- Carries torque from a small gear motor to a car wheel, and helps to carry the wheel.
- Datum: the gearbox's outer face, measured outward along the shaft.
- Shaft: 5.4 mm across, 3.7 mm over two flats, ending at 9 mm, with a pilot hole for a 2 mm tapping screw. A bearing collar stands 0.8 mm out of the gearbox.
- Wheel: hexagonal socket, from its mouth at 16.7 mm to its floor at 28.7 mm. It is 6.9 mm across flats at the floor and widens by 0.6 degrees a side toward the mouth, to 7.15 mm. Small ribs in it follow that taper, and are squeezed by 0.04 mm by a hexagon that is 6.7 mm at the floor end.
- A 2 mm screw runs from the wheel into the shaft and clamps all three together.
- 0.08 N m at stall, with frequent reversing; 2.7 N of wheel load. Knocking in the joint is not wanted.
- 40,000 a year.

Reversing hammers any play, so the fit matters more than the strength. I mould the coupling in acetal, which is tough and keeps its size.

It is 27.2 mm long. Its inner end stays 0.7 mm off the bearing collar, and its outer end meets the floor of the wheel's socket. The shaft socket is 7.5 mm deep, so the shaft's end meets its floor and the screw clamps wheel, coupling and shaft in one line. The socket has 0.15 mm of play on the flats. Four small ribs are squeezed by 0.04 mm and take that play out.

At stall the ribs carry the torque, as they hold the flats 0.075 mm clear. Once their squeeze has relaxed, one rib on each flat takes 80 / 2.6 = 31 N on a strip of about 0.35 x 6.6 mm. That is about 13 MPa, and acetal yields at about 60 MPa. The collar is 8.6 mm across at its shoulder and leaves about 1.4 mm of wall round the shaft. The hexagon starts at 6.7 mm and widens by 0.6 degrees toward the collar, which gives draft. Both ends have lead-ins for quick assembly.

The model, in CadQuery:

```python
"""Coupling for the gear motor's (TT) shaft, 5.4 with 3.7 over the flats; its socket is 0.15 wider.

z = 0 is its inner end, 1.5 outside the gearbox's outer face; +z points outward, to the wheel.
"""

import math
import cadquery as cq

WHEEL_X = 80  # half the track
HEX_AF = 6.7
HEX_FLOOR = 1  # socket's floor, from the wheel's middle
COUPLING_R, COUPLING_SOCKET, COUPLING_FLOOR, COUPLING_PLAY = 4.3, 7.5, 2.2, 0.15
CRUSH, CRUSH_R, CRUSH_OFF = 0.04, 0.4, 1.3  # ribs that take the play out of both sockets: their squeeze, radius, and place on a flat
AXLE_SCREW_CLEAR = 2.4
DRAFT = 1
TT_X = 31.5  # the gearbox's inner side, from the car's middle
TT_T = 18.8
TT_SHAFT_D, TT_SHAFT_FLAT, TT_SHAFT_OUT = 5.4, 3.7, 9


def tan(degrees):
    return math.tan(math.radians(degrees))


def peg(radius, z0, z1, draft=DRAFT):
    """A round boss or hole of that radius at z0, which narrows toward z1 by the draft (widens, if that is negative)."""
    height = abs(z1 - z0)
    end_radius = radius - height * tan(draft)
    return cq.Workplane(
        obj=cq.Solid.makeCone(radius, end_radius, height, cq.Vector(0, 0, z0), cq.Vector(0, 0, z1 - z0))
    )


def over_corners(across):
    """The width over corners of a hexagon of that width across flats."""
    return across / math.cos(math.radians(30))


WHEEL_ON_SHAFT = WHEEL_X - TT_X  # the wheel's middle, above the gearbox's inner side
COUPLING_Z = TT_T + TT_SHAFT_OUT - COUPLING_SOCKET
COUPLING_L = WHEEL_ON_SHAFT - HEX_FLOOR - COUPLING_Z
COUPLING_SHOULDER = COUPLING_SOCKET + COUPLING_FLOOR

hex_length = COUPLING_L - 0.5 - COUPLING_SHOULDER
hexagon = (
    cq.Workplane("XY", origin=(0, 0, COUPLING_SHOULDER))
    .polygon(6, over_corners(HEX_AF + 2 * hex_length * tan(0.6)))
    .workplane(offset=hex_length)
    .polygon(6, over_corners(HEX_AF))
    .workplane(offset=0.5)
    .polygon(6, over_corners(HEX_AF - 2 * 0.5 * tan(40)))  # lead-in
    .loft(ruled=True)
)

socket = (
    cq.Workplane("XY")
    .circle((TT_SHAFT_D + COUPLING_PLAY) / 2)
    .extrude(COUPLING_SOCKET)
    .intersect(
        cq.Workplane("XY").rect(TT_SHAFT_FLAT + COUPLING_PLAY, 2 * TT_SHAFT_D).extrude(COUPLING_SOCKET)
    )
    .cut(
        cq.Workplane("XY")
        .rarray(TT_SHAFT_FLAT + 2 * (CRUSH_R - CRUSH), 2 * CRUSH_OFF, 2, 2)
        .circle(CRUSH_R)
        .extrude(COUPLING_SOCKET)
    )
)

result = (
    peg(COUPLING_R, COUPLING_SHOULDER, 0)
    .union(hexagon)
    .cut(socket)
    .cut(peg(TT_SHAFT_D / 2 + 0.4, 0, 1.2, 45))  # lead-in
    .cut(peg(AXLE_SCREW_CLEAR / 2, COUPLING_SOCKET, COUPLING_L, -0.6))
)
```
